In a hollow robot joint the wires pass through the middle of a motor shaft that turns at 3,000 rpm. This part keeps them off it, and carries the slow output's angle back to an encoder. All positions run from the output flange's outer face.

- Flange, output bearing and gear cup, all with 20 mm bores, lie from 0 to 26 mm and must be centred on one axis without play.
- A lip seal for a 17 mm shaft runs at 39.5 to 42.5 mm.
- A ball bearing, 17 mm bore and 4 mm wide, sits at 109.9 mm, inside the motor shaft.
- An encoder ring, 16.5 mm bore, sits from 114.5 to 119.8 mm and is read across a 0.4 mm gap.
- Clear way for wires and plugs: at least 14 mm.
- It carries the drag of seal and bearing, and under the encoder ring the press of that ring's two M2 set screws, 90° apart. 9,000 a year.

True running matters more than strength here, because the encoder ring sits at the far end of a long, thin tube. C45 is stiff and grinds well, and gives the seal a smooth track.

The tube is turned, then its three seats are ground in one holding so that they share an axis: 20.01 mm for a press fit in flange, bearing and cup; 16.99 mm for the seal and a sliding ball bearing; 16.49 mm for the encoder ring. The last step, at 114.5 mm, sets the ring's height. It stands 0.25 mm above the ring's seat, and a sharp edge there would cut the seal's lip, which comes over it inside the motor shaft. A full chamfer would take away the ring's stop; instead, the edge is broken by 0.1 mm after grinding, which leaves the ring 0.15 mm to stand on, and the shaft goes on over a tapered sleeve with a 0.2 mm wall, slipped on the ring's seat and drawn off afterwards. At 16.89 mm outside, the sleeve also passes the ball bearing. The sleeve alone would leave 0.05 mm of sharp edge.

A 15 mm bore leaves a 1 mm wall along the seal's track and 0.75 mm under the ring, enough for drag. The ring's set screws ask more of it. Tightened to 0.02 N m beyond the drag of its thread, an M2 set screw, which has no head to rub, presses with about 75 N; a free ring 5.3 mm long, so pinched, would bend with 0.318 x 75 x 7.9 = 188 N mm, or 380 MPa, against a yield of some 340 MPa for C45. But the encoder ring's bore, only 0.01 mm wider than its seat, keeps the tube from spreading, which leaves about 0.15 x 75 x 7.9 = 89 N mm, or 180 MPa. That holds a ring that bears no load, but 0.1 N m would dent the tube, so 0.02 N m is the limit. At the output end a 21.8 mm collar stops the tube against the flange, and a 1.5 mm chamfer eases the wires round the mouth.

CAD program (CadQuery, mm):

```python
"""Large cable tube. The flange's outer face, the brief's datum, is at z = -2; the encoder end is up."""

import math
import cadquery as cq

RECESS = 2  # pilot of an output flange in the next link
SNUG = 0.005
TIGHT = 0.006
ENCODER_BOARD_T = 0.8
SOLDER = 0.05
READ_HEAD, READ_GAP, RING_STEP = 0.9, 0.4, 0.25  # the read head is a DFN-16 to JEDEC MO-229
RING_GAP = 0.5


class LARGE:
    # bolt circle of output flange and gear case lugs
    flange_top = 5
    # cable tube, with its seal and bearing in the motor shaft
    pilot_r, tube_r, tube_bore = 10, 8.5, 7.5
    # crossed roller bearing and strain wave gear, size 25
    cross_w, cup_boss_t = 15, 4
    # rear plate, brake, encoders and board
    plate_top, pillar_l, brake_l = 95, 25, 17

    # heights that follow from these
    cup_z = flange_top + cross_w
    brake_top = plate_top + brake_l
    board_z = plate_top + pillar_l
    encoder_board_z = board_z - SOLDER - ENCODER_BOARD_T
    head_z = encoder_board_z - SOLDER
    ring_top = head_z - READ_HEAD - READ_GAP
    web_z = brake_top + RING_GAP
    ring_bore = tube_r - RING_STEP


def broken(corners):
    """Corners (r, z) as they are; (r, z, c) is chamfered by c."""
    points = []
    for i, (r, z, *c) in enumerate(corners):
        for other in (corners[i - 1], corners[(i + 1) % len(corners)]) if c else ():
            share = c[0] / math.dist((r, z), other[:2])
            points.append((r + (other[0] - r) * share, z + (other[1] - z) * share))
        points += [] if c else [(r, z)]
    return points


TUBE_COLLAR, TUBE_MOUTH = 1.5, 1.5


def cable_tube_seats(j):
    """(r, from, to), ground in one holding: the pilot that centres flange, bearing and cup; the track of seal and ball bearing; the encoder ring's seat."""
    boss, step = j.cup_z + j.cup_boss_t - 0.2, j.web_z
    return [(j.pilot_r + TIGHT, -RECESS, boss), (j.tube_r - SNUG, boss, step), (j.ring_bore - SNUG, step, j.ring_top)]


def cable_tube_section(j):
    """The last step stops the encoder ring. Its edge is broken after grinding, for the lip of the tube's seal, which comes over it on a fitting sleeve."""
    collar, end = j.pilot_r + 0.9, -RECESS - TUBE_COLLAR
    (pilot, _, boss), (track, _, step), (seat, _, _) = cable_tube_seats(j)
    return [(collar, end, 0.2), (collar, -RECESS), (pilot, -RECESS), (pilot, boss, 0.3), (track, boss), (track, step, 0.1), (seat, step), (seat, j.ring_top, 0.3),
            (j.tube_bore, j.ring_top, 0.25), (j.tube_bore, end, TUBE_MOUTH)]


tube = (
    cq.Workplane("XZ")
    .polyline(broken(cable_tube_section(LARGE)))
    .close()
    .revolve(360, (0, 0, 0), (0, 1, 0))
)

result = tube
```
